To free the handwheel of a valve actuator, an operator lifts a small spring-loaded pin. This button is what the fingers hold, often wet or gloved.

- Pin: 5.9 mm across. It ends in a shoulder, from which a 2.9 mm neck rises 1.5 mm and an M4 thread another 4.5 mm. The button must seat on the shoulder, and the thread must not stand out of its top.
- Below: the pin's guide, a fixed head 20 mm across, ends 9 mm under the shoulder when the pin is down.
- Lift: 5 mm, against a spring of 2 to 13 N and the drag of an O-ring.
- It goes on after the guide and must come off again for service.
- It sits outside, in a chamber that can flood.
- 400 a year are needed.

Fingers need an edge to pull on. The button is 14 mm across at its rim and narrows to 8 mm underneath, so the fingertips hook under a sloping edge. The full rim begins 1.8 mm above the pin's shoulder, which leaves 10.8 mm down to the guide's head.

It is 6 mm high, the length of the pin's neck and thread together, so the thread ends level with the top. The M4 thread runs right through, which is simpler to tap than a blind hole. The top slopes in to 7 mm and the rim's upper edge is rounded. Its lower edge, on which the fingertips pull, is rounded by 0.5 mm, as a sharp corner there would bite into them at every lift.

The spring's 13 N is nothing for an M4 thread: 13 / 8.8 mm² = 1.5 MPa. Water decides the material instead. 303 stainless resists it and turns easily from bar, and at 400 a year no mould for a plastic button would pay.

The model, in CadQuery:

```python
"""Pin button. Origin: the middle of its top."""

import cadquery as cq

BUTTON_H = 6
BUTTON_THREAD = 4

# half section of (radius, height) points
button = (
    cq.Workplane("XZ")
    .polyline([(0, -BUTTON_H), (4, -BUTTON_H), (7, -4.5), (7, -1.5), (3.5, 0), (0, 0)])
    .close()
    .revolve(360, (0, 0), (0, 1))
)
button = button.faces("%CYLINDER").edges(">Z").fillet(1)
button = button.faces("%CYLINDER").edges("<Z").fillet(0.5)  # the fingertips pull here
button = button.faces(">Z").workplane().hole(BUTTON_THREAD)

result = button
```
